Under a removable carton plate on a fast shuttle, four supports hold the plate clear of the shuttle's sheet-metal top, one at each M6 clamping screw. The top is 3 mm aluminium backed by a wall 15 mm thick along the travel direction; the screw stands in the middle of that wall, and an 8 mm dowel that takes the side load stands across the travel, 35 mm from one of the wall's two screws and 75 mm from the other. Suction fittings 11 mm high hang under the plate and must not touch the top, each screw clamps with up to 7 kN, and 800 supports are needed a year for a dry hall.

The fittings set the height: 11 mm plus 1 mm of air makes 12 mm. Plate stock comes in that thickness, so the piece is simply laser-cut from 12 mm 6061-T6 and drilled 6.6 mm for the screw, with no face to machine.

It measures 24 × 40 mm. The 24 mm spans the 15 mm wall with 4.5 mm to spare on each side, so the clamp force goes straight down into the wall and not into unsupported sheet. The 40 mm runs along the wall and steadies the plate; its end stays at least 11 mm clear of the dowel. About 570 mm² of it bears over the wall, so 7 kN presses with about 12 N/mm², which won't mark the aluminium. Corners of 4 mm radius keep it kind to hands.

The part in build123d (millimetres):

```python
"""Plate seat."""

from functools import cache
from build123d import *

CLEAR = {3: 3.4, 4: 4.5, 5: 5.5, 6: 6.6, 8: 9, 10: 11, 12: 13.5, 16: 17.5}  # ISO 273 clearance holes
CENTRE = [(0, 0)]
SEAT_T = 12
DOWN = (Align.CENTER, Align.CENTER, Align.MAX)


def seats(way, level, points):
    """Places on the face at that level which looks that way ("+x"); points give the other two coordinates, in the order x, y, z."""
    k = "xyz".index(way[1])
    normal = [int(way[0] + "1") * (i == k) for i in range(3)]
    return [Plane((*p[:k], level, *p[k:]), x_dir=(0, 1, 0) if k == 0 else (1, 0, 0), z_dir=normal).location for p in points]


def drill(way, level, points, d, depth):
    with Locations(*seats(way, level, points)):
        Cylinder(d / 2, depth, align=DOWN, mode=Mode.SUBTRACT)


@cache
def make_plate_seat():
    with BuildPart() as seat:
        with BuildSketch():
            RectangleRounded(24, 40, 4)
        extrude(amount=SEAT_T)
        drill("+z", SEAT_T, CENTRE, CLEAR[6], SEAT_T)
    return seat.part


result = make_plate_seat()
```
